Two M1.6 × 5 screws, with 3.2 mm heads, hold a gear motor under a 3 mm plywood deck, and this part keeps them from crushing the wood. They sit at ±4.5 mm from the turntable axis, pull 125 N each, and may enter the motor by no more than 1.5 mm. The deck has a 4.2 mm hole on the axis and a 2.2 mm wide slot joining the two screws. A 3 mm shaft passes through the middle, and the 5 mm neck of a brass hub turns on the upper face under 0.4 N. The deck is cut away from 8.3 mm radius outward, and a stop finger sweeps there from 9 mm. We need 100 a year.

Under bare heads, half over the slot, the wood would see about 125/2.9 = 43 MPa, enough to crush it. A round plate of 15 mm covers 148 mm² of deck once its openings are taken off, and brings that down to 1.7 MPa. It ends at 7.5 mm radius, inside the deck's cut-away and clear of the finger.

The thickness follows from the screw: 1 mm of plate and 3 mm of deck leave 1.0 mm of thread in the motor, inside the 1.5 mm allowed.

I use stainless steel 304 because the hub rubs on it and it needs no coating. It is laser-cut, then tumbled to take the burrs off the running face. The screw holes are 1.8 mm. The 3.5 mm bore clears the shaft by 0.25 mm all round and still leaves the neck a ring to stand on.

CAD program (CadQuery, mm):

```python
"""Clamp plate."""

import cadquery as cq

SCREW_SPOTS = [(-4.5, 0), (4.5, 0)]
SCREW_HOLE = 1.8
CLAMP_PLATE_D, CLAMP_PLATE_T, CLAMP_PLATE_BORE = 15, 1, 3.5

plate = (
    cq.Workplane("XY")
    .circle(CLAMP_PLATE_D / 2)
    .circle(CLAMP_PLATE_BORE / 2)
    .pushPoints(SCREW_SPOTS)
    .circle(SCREW_HOLE / 2)
    .extrude(CLAMP_PLATE_T)
)

result = plate
```
